This rail stands between a robot's wheels and its open middle, and also closes the drive gearbox. We need two a year, the second turned half round.

Datum: the middle wheel's axis, on the wheel-side face; inward is toward the robot's middle.
- Bearings: 28.575 outside on the axis, 22.225 outside 40 above it.
- Gearbox housing, on the inward face: 8 mm dowels at ±41, 70 up, and ±43, 19 down. It reaches 69 each way, from 36 below to 78.5 above.
- Cross ties: 1/4 in screws at ±80, 22.8 up.
- Spacer bars, 85.7 long, to the outer rail beyond the wheels: the same screws at ±92, 0.8 and 43.8 up.
- End axles: 3/8 in, ±295, 3.2 up.
- End rails grip it from 22.2 below to 60.8 above, with #10 screws 13.3 wheelward at ±368.3 and ±393.7 on top, and 24.8 inward at ±393.7 below.
- The floor panel hangs below on #10 screws, 24.8 inward at ±139.7, ±241.3 and ±342.9.
- A slanted frame stands on both rails. Toward one end its foot plate lies on the inward face, with #10 screws at 139.7 and 190.5, 41.8 up; toward the other its post's foot lies on the lower flange, with a 1/4 in screw 24.8 inward at 104.9.

Worst load: 340 N up, 325 from the middle.

The floor needs a flange pointing inward at the bottom. An upper flange on the same side would cover the middle, so it points to the wheels, and the section is a Z. It is folded from 3.04 mm 5052 sheet.

The housing is taller than the rail and sits where the lower flange would run. Both flanges therefore stop 75 mm each side of the axis, and there the flat web grows to 119 mm high to close the gearbox. Beside it the web narrows to 65 mm with no flange, which is the weakest section. If this rail took the whole hanging load, 340 N × 267 mm = 91 N m would give about 42 MPa, well within this alloy.

Gear centres depend on the two bearing seats and the dowel holes, so these are finished in one set-up after folding. The seats are 0.015 mm under the bearings. The pattern is the same both ways from the middle, so one part fits either side.

The model, in CadQuery:

```python
"""Inner rail: x = 0 is its wheel-side face, with the wheels toward +x; y runs along it from the middle.

z = 0 is its underside, 22.2 below the middle wheel's axis. The constants count heights from the ground
(HOUSING_BOLTS from that axis), and x from the robot's middle.
"""

import math
import cadquery as cq

IN = 25.4
SIDES = (-1, 1)  # left, right
HOLE_10 = 5.2
HOLE_QUARTER = 6.8
HOLE_AXLE = 9.8
HOLE_DOWEL = 8
PRESS = 0.015
SHEET = 3.04
BEND_R = 4
RAIL_Z0, RAIL_Z1 = 54, 137  # underside and top of the side rails
RAIL_H = RAIL_Z1 - RAIL_Z0
FLANGE = IN
INNER_LOW_FLANGE = 34
HOLE_IN = 16.5  # first row of flange holes in the end and outer rails, from their webs' outer faces
ROW_Y = [(k + 0.5) * IN for k in range(-16, 16)]  # flange holes of the side rails
COLUMN_X = [(k + 0.5) * IN / 2 for k in range(-27, 27)]  # flange holes of the end rails
OUTER_HOLE_X, INNER_TOP_HOLE_X, INNER_LOW_HOLE_X = COLUMN_X[-1], COLUMN_X[-8], COLUMN_X[-11]
FRAME_Y = ROW_Y[-1] + HOLE_IN
OUTER_X = OUTER_HOLE_X - HOLE_IN  # the outer rail's face toward the wheels
BAY = 85.7  # wheel bay, the length of a standoff
INNER_X = OUTER_X - BAY  # the inner rail's face toward the wheels
RAIL_HALF = FRAME_Y - SHEET - BEND_R - 0.2
WEB_ROW_Y, WEB_ROW_Z = ROW_Y[-11:-1], 118  # mounting holes in the webs
WEB_SPARE_Z, WEB_LAND = (96, 73), 3  # two more rows, wherever they leave this much metal
SPARE_AXLE_Y = (195, 222.5)  # for the shorter belts
WEB_WINDOWS = [(258, 96, 28), (219, 100, 22)]  # y, z, diameter
STANDOFF_AT = [(way * 92, z) for way in SIDES for z in (77, 120)]  # y, z
TIE_Y, TIE_Z = 80, 99
GEARBOX_GAP = 75  # the inner rail has no flanges this far each side of the gearbox
GEARBOX_TAB = [(GEARBOX_GAP, 128, 3), (58, 128, 3), (48, 156, 6), (20, 37, 10), (50, 48, 6), (58, 63, 3), (GEARBOX_GAP, 63, 3)]
WHEEL_D = 6 * IN
AXLE_Z, DROP = WHEEL_D / 2, 3.2  # the middle wheels stand lower, so that it turns easily
END_AXLE_Z = AXLE_Z + DROP
BELT_PITCH = 5
BELT_TEETH = 160
PULLEY_TEETH = 42
BELT_SPAN = (BELT_TEETH - PULLEY_TEETH) * BELT_PITCH / 2
BELT_TILT = math.asin(DROP / BELT_SPAN)
END_AXLE_Y = BELT_SPAN * math.cos(BELT_TILT)
CLUSTER_BEARING = (3 / 8 * IN, 7 / 8 * IN, 9 / 32 * IN, 14, 24.6)  # FR6ZZ
HEX_BEARING = (IN / 2, 9 / 8 * IN, 5 / 16 * IN, 18.5, 31.1)  # FR8ZZ with a hex bore
MODULE = 1.25
PINION = (14, 0.55)
CLUSTER_WHEEL = (50, -0.55)
GEAR_CENTRES = MODULE * (PINION[0] + CLUSTER_WHEEL[0]) / 2
CLUSTER_Z = AXLE_Z + GEAR_CENTRES
HOUSING_BOLTS = [(way * y, z) for y, z in ((41, 70), (43, -19)) for way in SIDES]
TUBE = IN
SLANT = 30
SLANT_FOOT = (-174, 167)
CROSS_AT = 300
CROSS_H = 2 * IN


def on_slant(along, under=0):
    """y and z of a point along the slanted frame's centre line, and square under it."""
    c, s = math.cos(math.radians(SLANT)), math.sin(math.radians(SLANT))
    return SLANT_FOOT[0] + along * c + under * s, SLANT_FOOT[1] + along * s - under * c


POST_Y = on_slant(CROSS_AT, CROSS_H - TUBE / 2)[0]


def outline(points):
    """A closed outline through (x, y) or (x, y, corner radius)."""
    sketch = cq.Sketch().polygon([p[:2] for p in [*points, points[0]]])
    for x, y, radius in [p for p in points if len(p) > 2]:
        sketch = sketch.vertices(cq.selectors.NearestToPointSelector((x, y, 0))).fillet(radius).reset()
    return sketch


def both_halves(half):
    return [*half, *[(-x, *rest) for x, *rest in half[::-1]]]


def web_holes():
    """(y, z, diameter) of the holes that inner and outer rails share."""
    half = [(END_AXLE_Y, END_AXLE_Z, HOLE_AXLE), *[(y, END_AXLE_Z, HOLE_AXLE) for y in SPARE_AXLE_Y], *WEB_WINDOWS]
    free = [(y, z) for y in WEB_ROW_Y for z in WEB_SPARE_Z if all(math.dist((y, z), at) > (d + HOLE_10) / 2 + WEB_LAND for *at, d in half)]
    half += [(y, WEB_ROW_Z, HOLE_10) for y in WEB_ROW_Y] + [(y, z, HOLE_10) for y, z in free]
    return both_halves(half) + [(y, z, HOLE_QUARTER) for y, z in STANDOFF_AT]


low, top = SHEET / 2, RAIL_H - SHEET / 2
tab = [(y, z - RAIL_Z0, r) for y, z, r in GEARBOX_TAB]
section = [
    (-INNER_LOW_FLANGE, 0),
    (0, 0, BEND_R + SHEET),
    (0, RAIL_H - SHEET, BEND_R),
    (FLANGE - SHEET, RAIL_H - SHEET),
    (FLANGE - SHEET, RAIL_H),
    (-SHEET, RAIL_H, BEND_R + SHEET),
    (-SHEET, SHEET, BEND_R),
    (-INNER_LOW_FLANGE, SHEET),
]
rail = cq.Workplane("XZ").placeSketch(outline(section)).extrude(RAIL_HALF, both=True)
rail = rail.cut(cq.Workplane("XY").box(4 * FLANGE, 2 * GEARBOX_GAP, 4 * RAIL_H))

# the web goes on between the flanges, and closes the gearbox
gearbox_web = outline(both_halves([*tab[3:6], tab[6][:2], tab[0][:2], *tab[1:3]]))
rail = rail.union(cq.Workplane("YZ").placeSketch(gearbox_web).extrude(-SHEET))

for x, z in ((INNER_TOP_HOLE_X, top), (INNER_LOW_HOLE_X, low)):
    rail = rail.cut(
        cq.Workplane("XY", origin=(0, 0, z))
        .pushPoints([(x - INNER_X, y) for y in ROW_Y if abs(y) > GEARBOX_GAP])
        .circle(HOLE_10 / 2)
        .extrude(SHEET, both=True)
    )
rail = rail.cut(
    cq.Workplane("XY")
    .pushPoints([(INNER_LOW_HOLE_X - INNER_X, way * POST_Y) for way in SIDES])
    .circle(HOLE_QUARTER / 2)
    .extrude(SHEET)
)

seats = [(0, AXLE_Z, HEX_BEARING[1] - PRESS), (0, CLUSTER_Z, CLUSTER_BEARING[1] - PRESS)]
bolts = [(y, AXLE_Z + z, HOLE_DOWEL) for y, z in HOUSING_BOLTS] + [(way * TIE_Y, TIE_Z, HOLE_QUARTER) for way in SIDES]
holes = cq.Workplane("YZ")
for y, z, d in web_holes() + seats + bolts:
    holes = holes.moveTo(y, z - RAIL_Z0).circle(d / 2)
rail = rail.cut(holes.extrude(-SHEET))

result = rail
```
